A solar module clamp is held down by a nut inside a roof rail's channel. An M8 × 1.25 screw pulls the nut upward.

Heights are from the underside of the rail's upper lip; widths are centred on the screw.

- Channel: opening 19.5 mm wide, inside 25.5 mm, floor at -20 mm, rail top at +2 mm.
- Holding faces: the lip at 0 on one side; a ledge at -5.25 mm on the other.
- Some channels have a rib on the wall below the ledge, centred at -7.9 mm, 1 mm thick and 0.8 mm proud.
- The screw enters from above and reaches at least -12 mm.
- Pull: 12.5 kN clamping plus 3 kN wind, shared by both sides.
- It must enter through the opening anywhere along the rail, slide, and not turn with the screw.
- Nothing may rise above the rail top.
- Outdoors for 25 years; 500,000 a year.

The two holding faces differ by 5.25 mm, so the nut is a Z: two 5.25 mm lugs, offset by their own thickness, seat together. That section is constant along the rail, which suits an extrusion in 6061-T6, anodised, sawn to 20 mm, then drilled and tapped.

At 25 mm wide it has 0.25 mm of play each side, so the walls stop it turning. Tilted 40° it measures 18.5 mm and enters the opening; 3 mm shoulder radii give it room to roll level.

Flats 1 mm high, above and below, lengthen the tapped hole to 12.5 mm, about 1.5 diameters. The upper one ends 1 mm under the rail top. A groove 1.4 mm wide and 1.2 mm deep in the low lug's tip takes the rib.

Each lug carries 7,750 N about 2.7 mm from its root: 7,750 × 2.7 / (20 × 5.25² / 6) = 228 MPa against 240 MPa. That is thin, so a pull test must confirm it.

CAD program (FreeCAD, mm):

```python
"""Rail nut. Extruded along x about its centre, with the high lug toward +y and the grooved low lug toward -y.

With the nut seated, z = 0 lies 5.25 mm below the underside of the rail's upper lip.
"""

import math
import FreeCAD as App
import Part
from FreeCAD import Vector

DIE_R = 0.4  # least corner radius of the extrusion
THREAD_D = 8
NUT_L = 20
NUT_W = 25
NUT_H = 12.5
CORE_W = 16
PAD_W = 10.5  # raised flats that lengthen the thread
PAD_H = 1
CORE_H = NUT_H - 2 * PAD_H
LUG_T = CORE_H / 2
LUG_R = 0.8
SHOULDER_R = 3  # lets the nut roll into the channel
GROOVE_W = 1.4  # takes the guide rib of the rail's side channel
GROOVE_DEPTH = 1.2
THREAD_MOUTH_D = 8.6  # lead-in where the screw enters


def corners(shape, *places):
    """The shape's lengthwise edges at these distances from the planes y = 0 and z = 0."""
    found = []
    for e in shape.Edges:
        c = e.CenterOfMass
        if abs(c.x) < 0.1 and any(math.dist((abs(c.y), abs(c.z)), p) < 0.1 for p in places):
            found.append(e)
    return found


tip = NUT_W / 2
x0 = -NUT_L / 2

core = Part.makeBox(NUT_L, CORE_W, CORE_H, Vector(x0, -CORE_W / 2, -CORE_H / 2))
core = core.makeFillet(SHOULDER_R, [e for e in core.Edges if e.CenterOfMass.y * e.CenterOfMass.z < -1])
pad = Part.makeBox(NUT_L, PAD_W, NUT_H, Vector(x0, -PAD_W / 2, -NUT_H / 2))
high_lug = Part.makeBox(NUT_L, tip, LUG_T, Vector(x0, 0, 0))
low_lug = Part.makeBox(NUT_L, tip, LUG_T, Vector(x0, -tip, -LUG_T))
nut = core.multiFuse([pad, high_lug, low_lug]).removeSplitter()

# Round-bottomed groove, open at the tip of the low lug
groove_z = -LUG_T / 2
groove_r = GROOVE_W / 2
y_out = -tip - GROOVE_DEPTH
y_arc = -tip + GROOVE_DEPTH - groove_r
p1 = Vector(x0, y_arc, groove_z - groove_r)
p2 = Vector(x0, y_arc + groove_r, groove_z)
p3 = Vector(x0, y_arc, groove_z + groove_r)
p4 = Vector(x0, y_out, groove_z + groove_r)
p5 = Vector(x0, y_out, groove_z - groove_r)
groove = Part.Wire([
    Part.Arc(p1, p2, p3).toShape(),
    Part.LineSegment(p3, p4).toShape(),
    Part.LineSegment(p4, p5).toShape(),
    Part.LineSegment(p5, p1).toShape(),
])
nut = nut.cut(Part.Face(groove).extrude(Vector(NUT_L, 0, 0)))

nut = nut.makeFillet(LUG_R, corners(nut, (tip, 0), (tip, LUG_T)))
nut = nut.makeFillet(DIE_R, corners(nut, (CORE_W / 2, 0), (PAD_W / 2, CORE_H / 2), (PAD_W / 2, NUT_H / 2)))
nut = nut.makeFillet(DIE_R, corners(nut, (tip, (LUG_T - GROOVE_W) / 2), (tip, (LUG_T + GROOVE_W) / 2)))

# tapped M8 x 1.25, 6H
nut = nut.cut(Part.makeCylinder(THREAD_D / 2, NUT_H, Vector(0, 0, -NUT_H / 2)))
mouth_r = THREAD_MOUTH_D / 2
nut = nut.cut(Part.makeCone(mouth_r, 0, mouth_r, Vector(0, 0, NUT_H / 2), Vector(0, 0, -1)))  # 90 degree countersink

result = nut
Part.show(result)
```
